One electrician fixes this part to an outdoor wall, then hangs a 2 kg car charger on it. Ordinary tools must not get the charger off. Datum in mm: x right and y up from the charger's middle, z out from the wall.

- The charger's flat back is at z = 10. Two T lugs come down from above at x = ±30. Their necks are 4 wide, from y = 100 to 114 and z = 7.9 to 10; their heads are 14 wide and reach back to z = 5.4.
- Two pads at (±20, −112) rest on the part at z = 1.5.
- Two M4 security screws enter the charger's underside (y = −130) from below, at x = ±8, z = 19.
- M6 wall anchors have heads 12 across and 4.6 high.
- A cable is wound round the charger: stay within 125 wide, y = −135 to 150.
- Loads: 200 N down on the charger; 150 N outward on its cable at (35, −130, 35).
- 20,000 a year.

Hanging, locking and anchoring all fit on one bent sheet, so I press it from 1.5 mm galvanised steel in a progressive die and powder coat it against rain.

The back lies on the wall. At y = 90 it steps out, so that the T heads fit behind the top strip. Two open slots, 4.6 mm wide, take the necks with 0.3 mm a side. Their mouths flare to 10.6 mm, which helps one person find them. 200 N presses on the necks with 200 / (2 × 4 × 1.5) = 17 MPa.

A tab, 28 mm wide, turns out under the charger with two 4.5 mm holes for the security screws, which stop it lifting. The four 6.6 mm anchor holes, 70 × 191 mm apart, are behind the charger and out of reach.

A central pull would bend the tab's root: 150 × 7.75 / (28 × 1.5² / 6) = 111 MPa. The cable pulls 35 mm off centre, which adds load and twists the tab, so this is to be tested.

Bends have an inside radius of 1.5 mm.

CAD program (CadQuery, mm):

```python
"""Wall plate."""

import cadquery as cq

HEIGHT = 360
CLEAR_M4 = 4.5
CLEAR_M6 = 6.6
DEPTH = 54
FOOT_Y = -130
LOCK_X, LOCK_Z = 8, -45
SHEET, STANDOFF, PLAY = 1.5, 10, 0.3
WALL_Z = -DEPTH - STANDOFF
LOCKS = [(x, LOCK_Z - WALL_Z) for x in (-LOCK_X, LOCK_X)]
LUG_X = 30
LUG_Y = 100
LUG_L = 14
NECK = 4
PLATE_W, PLATE_LOW, JOGGLE_Y, TAB_W, TAB_H, CORNER = 90, -123, 90, 28, 26, 3
ANCHORS = [(x, y) for x in (-35, 35) for y in (-112, 79)]

top = LUG_Y + LUG_L


def strip(thickness, width):
    """Sheet bent along a path in y and z, with an inside radius of one thickness."""
    hanger = STANDOFF - PLAY
    near, far = JOGGLE_Y - thickness / 2, JOGGLE_Y + thickness / 2
    outside = [(FOOT_Y - thickness, 0), (far, 0), (near, hanger)]
    inside = [(FOOT_Y, thickness), (near, thickness), (far, hanger - thickness)]

    # tab, back, joggle, hanger
    bent = (
        cq.Workplane("YZ", origin=(-width / 2, 0, 0))
        .polyline(
            [
                (FOOT_Y - thickness, TAB_H),
                outside[0],
                outside[1],
                inside[2],
                (top, hanger - thickness),
                (top, hanger),
                outside[2],
                inside[1],
                inside[0],
                (FOOT_Y, TAB_H),
            ]
        )
        .close()
        .extrude(width)
    )
    for corners, radius in ((inside, thickness), (outside, 2 * thickness)):
        for y, z in corners:
            bent = bent.edges(cq.selectors.NearestToPointSelector((0, y, z))).fillet(radius)
    return bent


plan = (
    cq.Workplane("XY", origin=(0, (top + PLATE_LOW) / 2, 0))
    .rect(PLATE_W, top - PLATE_LOW)
    .extrude(2 * TAB_H)
)
necks = (
    cq.Workplane("XY")
    .pushPoints([(-LUG_X, top), (LUG_X, top)])
    .rect(NECK + 2 * PLAY, 2 * LUG_L)
    .extrude(2 * TAB_H)
)
plan = (
    plan.cut(necks)
    .edges("|Z")
    .edges("<Y or >Y")
    .chamfer(CORNER)
    .union(cq.Workplane("XY").rect(TAB_W, HEIGHT).extrude(2 * TAB_H))
)

plate = plan.intersect(strip(SHEET, PLATE_W))
plate = plate.edges("|Y").edges(">Z").chamfer(CORNER)

anchor_holes = cq.Workplane("XY").pushPoints(ANCHORS).circle(CLEAR_M6 / 2).extrude(2 * TAB_H)
lock_holes = (
    cq.Workplane("XZ", origin=(0, FOOT_Y, 0))
    .pushPoints(LOCKS)
    .circle(CLEAR_M4 / 2)
    .extrude(2 * SHEET)
)

result = plate.cut(anchor_holes).cut(lock_holes)
```
